A scrap conveyor of about 250 kg, with up to 30 kg of foam on it, stands on four of these, 160 a year, and the worst one carries 1 kN. Each joins the upright outer face of the conveyor's 3 mm side sheet, which has M8 bolt holes 135 and 180 mm above the floor, to a concrete floor with one M12 anchor, on shims that level it. The sheet's top edge is folded outward: 402 mm above the floor, it reaches 37 mm out from that face. An earth lead also ends here, on an M4 screw 70 mm above the floor, and the anchor must be reached from above with the conveyor in place.

The load runs almost straight down, so a simple angle will do: 5 mm S235, 80 wide, laser-cut and folded once. The upright is 200 high, which leaves 20 above the top bolt.

The foot lies flat from 10 mm off its back face, 7.5 from the upright's middle, so 1 kN bends the upright by 7.5 N m. Across a bolt hole that is 7,500 / (71 x 25 / 6) = 25 MPa. The shims must reach in to the bend for that: under the anchor alone, they would make the lever 47.5 and the stress 161 MPa, of the 235 at which S235 yields. The thickness is there for knocks and for a flat foot, not for strength.

The foot points outward and is 75 long. Its 13 mm anchor hole lies 50 from the back face, so a spanner comes down clear of the upright. The sheet's folded top edge ends 13 short of the hole's middle, which lets the extension bar of a socket past. Two 9 mm holes take the M8 bolts, and a hole for an M4 thread at 70 takes the earth screw. All four legs are alike, so any of them can take the lead.

The model, in build123d:

```python
"""Belt leg. +X looks outward from the conveyor and +Y up; the back face lies on x = 0, the foot's underside on y = 0, and the width runs along Z."""

import math
from build123d import *

X, Y, Z = Vector(1, 0, 0), Vector(0, 1, 0), Vector(0, 0, 1)
BOTH = (-1, 1)
CLEAR = {4: 4.5, 5: 5.5, 6: 6.6, 8: 9, 10: 11, 12: 13, 14: 15.5, 16: 18}  # clearance holes
BELT_LEG = [(2.5, 200), (2.5, 2.5), (75, 2.5)]
BELT_LEG_W = 80
BELT_LEG_T = 5
BELT_LEG_BOLTS = (135, 180)
BELT_EARTH = 70
UP = (Align.CENTER, Align.CENTER, Align.MIN)


def at(point, way=Z, x=None):
    """A place: the piece's origin at point, its Z along way, its X along x."""
    return Plane(origin=Vector(point), x_dir=x, z_dir=way).location


def rod(d, points, way, length, mode=Mode.ADD):
    with Locations(*[at(point, way) for point in points]):
        Cylinder(d / 2, length, align=UP, mode=mode)


def holes(d, points, way, depth):
    rod(d, points, way, depth, Mode.SUBTRACT)


def folds(line, t, radii=None):
    """Each bend of a strip: where it starts and ends on the middle line, its centre, angle and inside radius."""
    points, found = [Vector(*p) for p in line], []
    for k, (a, b, c) in enumerate(zip(points, points[1:], points[2:])):
        into, out, inside = (b - a).normalized(), (c - b).normalized(), radii[k] if radii else t
        angle = math.atan2(into.cross(out).Z, into.dot(out))
        back = (inside + t / 2) * abs(math.tan(angle / 2))
        found.append((b - into * back, b + out * back, b - into * back + Z.cross(into) * math.copysign(inside + t / 2, angle), math.degrees(angle), inside))
    return found


def strip_section(line, t, radii=None):
    first, last = [Vector(*p) for p in line[:2]], [Vector(*p) for p in line[-2:]]
    edges, ends = [], []
    for side in BOTH:
        here = begin = first[0] + Z.cross((first[1] - first[0]).normalized()) * side * t / 2
        for start, _, centre, angle, inside in folds(line, t, radii):
            radial = (start - centre).normalized() * (inside + t / 2 - side * math.copysign(t / 2, angle))
            arc = [centre + radial.rotate(Axis.Z, angle * k / 2) for k in range(3)]
            if (arc[0] - here).length > 1e-4:
                edges.append(Edge.make_line(here, arc[0]))
            edges.append(Edge.make_three_point_arc(*arc))
            here = arc[2]
        finish = last[1] + Z.cross((last[1] - last[0]).normalized()) * side * t / 2
        edges.append(Edge.make_line(here, finish))
        ends.append((begin, finish))
    return Face(Wire(edges + [Edge.make_line(a, b) for a, b in zip(*ends)]))


def strip(line, t, width, radii=None):
    extrude(strip_section(line, t, radii), amount=width, dir=Z)


with BuildPart() as leg:
    strip(BELT_LEG, BELT_LEG_T, BELT_LEG_W)
    holes(CLEAR[8], [(0, z, BELT_LEG_W / 2) for z in BELT_LEG_BOLTS], X, BELT_LEG_T)
    holes(CLEAR[12], [(50, 0, BELT_LEG_W / 2)], Y, BELT_LEG_T)
    holes(4, [(0, BELT_EARTH, BELT_LEG_W / 2)], X, BELT_LEG_T)

result = leg.part
```
